Pilots change propellers in the field with one pocket tool, and this nut is what they undo. It runs on a right-hand M6 × 1 stud that stands 7 mm above a 10 mm spring washer, inside a pocket 16.6 mm across in the propeller's hub, the washer lying 2 mm below the hub's top. The rotor turns anticlockwise from above at up to 7,200 rpm with 10 N of lift and 0.23 N·m, so the nut must be light, run true and show no sharp edge; the yearly need is 4,000.

A round part with a thread on its axis is naturally turned, and turning keeps it balanced. I use 6061-T6, anodised, for low mass on the spinning end.

The thread is right-hand because drag holds an anticlockwise propeller back and so turns the nut tighter. It is 9 mm deep; the 7 mm of stud engages fully and stops 2 mm short of the thread's end.

The outside is 16 mm, 0.3 mm clear of the pocket all round. It stays round, without spanner flats, so that no corners are exposed. The drive is a 5 mm hexagon socket, 3 mm deep, broached in the top. It opens into the thread's bore, which gives the chips room but the broach no free end: the thread's core is 5 mm and the socket 5.8 mm across its corners, so these end blind. The socket is therefore broached before the thread is tapped, and the 5 mm drill is run through again to clear the chips. Above a 7 mm straight skirt the nut domes over to a 9 mm flat at 12 mm height, which removes the sharp edge.

The part in OpenSCAD (millimetres):

```openscad
// Propeller nut.

$fn = 96;

STUD_D = 6;
CHAMFER = 0.3;
NUT_D = 16;
NUT_SKIRT = 7;
NUT_HIGH = 12;
NUT_CROWN = 9;
NUT_THREAD = 9;
NUT_KEY = 5;
NUT_KEY_DEEP = 3;
NUT_DOME = (pow(NUT_D - NUT_CROWN, 2) / 4 + pow(NUT_HIGH - NUT_SKIRT, 2)) / (NUT_D - NUT_CROWN); // radius that leaves the skirt without a kink

eps = 0.01;

module nut_profile() {
    dome_x = NUT_D / 2 - NUT_DOME;
    dome_end = atan2(NUT_HIGH - NUT_SKIRT, NUT_CROWN / 2 - dome_x);
    steps = 24;

    polygon(concat(
        [
            [NUT_KEY / 2, NUT_HIGH],
            [NUT_KEY / 2, NUT_THREAD],
            [STUD_D / 2, NUT_THREAD],
            [STUD_D / 2, CHAMFER],
            [STUD_D / 2 + CHAMFER, 0],
            [NUT_D / 2 - CHAMFER, 0],
            [NUT_D / 2, CHAMFER],
            [NUT_D / 2, NUT_SKIRT]
        ],
        [for (i = [1 : steps - 1])
            let (a = dome_end * i / steps)
            [dome_x + NUT_DOME * cos(a), NUT_SKIRT + NUT_DOME * sin(a)]],
        [[NUT_CROWN / 2, NUT_HIGH]]
    ));
}

module nut() {
    difference() {
        rotate_extrude() nut_profile();

        // hex key socket, open to the stud bore
        translate([0, 0, NUT_HIGH - NUT_KEY_DEEP - eps])
            cylinder(r = (NUT_KEY / 2 + 0.03) / cos(30), h = NUT_KEY_DEEP + 2 * eps, $fn = 6);
    }
}

nut();
```
